The water tank of our mopping robot is filled through a hole in its clear lid, and that hole needs a plug people can't lose.

The seat is the floor of a round well, 22 mm across and 2 mm deep. Through the 2 mm floor goes a 14 mm hole. Seen from above, a 9 mm wide recess leads left from the well to a finger scoop, which starts 12.5 mm from the hole's axis. Toward the top, a groove 5.2 mm wide and as deep as the well leads to a blind hole, 3 mm across and 3 mm deep, 27 mm from the axis. A cover closes 0.5 mm above the well's rim.

The tank gets carried about and tilted. A pump draws it empty in use, so air has to get in. Tap water, opened daily. 100,000 a year.

Plug, pull tab and tether can be one piece if the material is soft, so it is silicone, pressed in a mould. It keeps its spring in water and stands daily stretching.

The barrel is 14.6 mm across and squeezes 0.6 mm into the hole. Just below the floor a bead of 15.2 mm holds it in, and a taper down to 13.4 mm guides it. The barrel is hollow, with a 2.3 mm wall, so it folds inward instead of needing a hard push.

The head is 19 mm across and 1.6 mm thick, so it lies 0.4 mm below the well's rim and clear of the cover. The tab is 8 mm wide and reaches 7 mm over the scoop, enough for a fingertip to peel it up. The tether is 4 mm wide and only 1 mm thick, to bend easily. It ends in a stud: a 3.3 mm neck, 2 mm long, that seals the 3 mm hole, then a 5 mm bead that locks under the lid, and a tail 2.5 mm thick and 10 mm long.

A smooth stud in the blind hole doesn't hold well enough. It is squeezed by 9%, which in silicone of 2 MPa gives a pressure of about 0.36 MPa on 26 mm². With a friction of 0.5 that holds 5 N, and less when wet, so a tug of 10 N pulls it out and the plug can be lost. The bead must be squeezed by 40% to come out, which takes 1.6 MPa. On the way there the pressure averages 0.8 MPa, on the 12.6 mm² by which the bead is larger than the hole, and that holds 10 N with no friction at all. Friction on the hole's 19 mm² adds 15 N dry, or 6 N if water brings it down to 0.2.

The bead needs a way through, so the lid's designer is asked to take the 3 mm hole right through, in a floor 2 mm thick with no boss beneath. The plug is fitted before the lid goes on the tank: the bead is wetted and drawn through by its tail. That takes about 16 N, which is 3.3 MPa in the tail, and silicone bears twice that.

A 0.8 mm hole through the head lets air in. Whether it drips when the tank is tilted is to be tested.

The model, in build123d:

```python
"""Filler plug."""

import math
from build123d import *

DRAFT = 1
PLUG_TAB = (8, 19.5)
TETHER = (4, 27)


def polar(r, angle, x=0, y=0):
    return x + r * math.cos(math.radians(angle)), y + r * math.sin(math.radians(angle))


def outline(*corners, r=0):
    face = Face(Wire.make_polygon(corners))
    return face.fillet_2d(r, face.vertices()) if r else face


def rect(x0, x1, y0, y1, r=0):
    return outline((x0, y0), (x1, y0), (x1, y1), (x0, y1), r=r)


def disc(d, x=0, y=0):
    return Face(Wire.make_circle(d / 2, Plane((x, y, 0))))


def discs(d, points):
    return [disc(d, x, y) for x, y in points]


def link(a, ra, b, rb):
    """The outline round two circles."""
    way = math.degrees(math.atan2(b[1] - a[1], b[0] - a[0]))
    spread = math.degrees(math.acos((ra - rb) / math.dist(a, b)))
    p = [polar(ra, way + spread, *a), polar(ra, way + 180, *a), polar(ra, way - spread, *a),
         polar(rb, way - spread, *b), polar(rb, way, *b), polar(rb, way + spread, *b)]
    return Face(Wire([Edge.make_three_point_arc(*p[:3]), Edge.make_line(p[2], p[3]), Edge.make_three_point_arc(*p[3:]), Edge.make_line(p[5], p[0])]))


def drafted(face, z0, z1, draft=DRAFT, on=Plane.XY):
    """A prism that has the sketch's size at z0 and narrows toward z1."""
    solid = Solid.extrude(Pos(0, 0, z0) * face, (0, 0, z1 - z0))
    if draft:
        sides = [f for f in solid.faces() if abs(f.normal_at().Z) < 0.5]
        solid = solid.draft(sides, Plane((0, 0, z0), z_dir=(0, 0, z1 - z0)), draft)
    return on.location * solid


def pad(faces, z0, z1, draft=DRAFT, on=Plane.XY, mode=Mode.ADD):
    add([drafted(f, z0, z1, draft, on) for f in (faces if isinstance(faces, list) else [faces])], mode=mode)


def pocket(faces, z0, z1, draft=DRAFT, on=Plane.XY):
    pad(faces, z0, z1, draft, on, Mode.SUBTRACT)


def holes(d, points, z0, z1, on=Plane.XY):
    pocket(discs(d, points), z0, z1, 0, on)


def turned(*profile, at=(0, 0)):
    """A solid of revolution from (radius, height) corners, or from a sketch of them."""
    face = profile[0] if isinstance(profile[0], Face) else outline(*profile)
    return Pos(*at) * Solid.revolve(Plane.XZ * face, 360, Axis.Z)


with BuildPart() as plug:
    add(turned((0, 0), (9.5, 0), (9.5, 1.6), (0, 1.6)) + turned((5, 0), (7.3, 0), (7.3, -2), (7.6, -2.4), (6.7, -4), (5, -4)))
    pad(rect(-PLUG_TAB[1], 0, -PLUG_TAB[0] / 2, PLUG_TAB[0] / 2, 3), 0, 1.6, 0)  # tab, by which it is peeled out
    pad(link((0, 0), TETHER[0] / 2, (0, TETHER[1]), TETHER[0] / 2), 0, 1, 0)
    # stud: its tail draws the bead through the lid's hole, and the neck seals it
    add(turned((0, -15.5), (1.25, -15.5), (1.25, -5.5), (2.5, -3.5), (2.5, -2), (1.65, -2), (1.65, 0), (0, 0), at=(0, TETHER[1])))
    holes(0.8, [(0, 0)], 0, 2)  # vent

result = plug.part
```
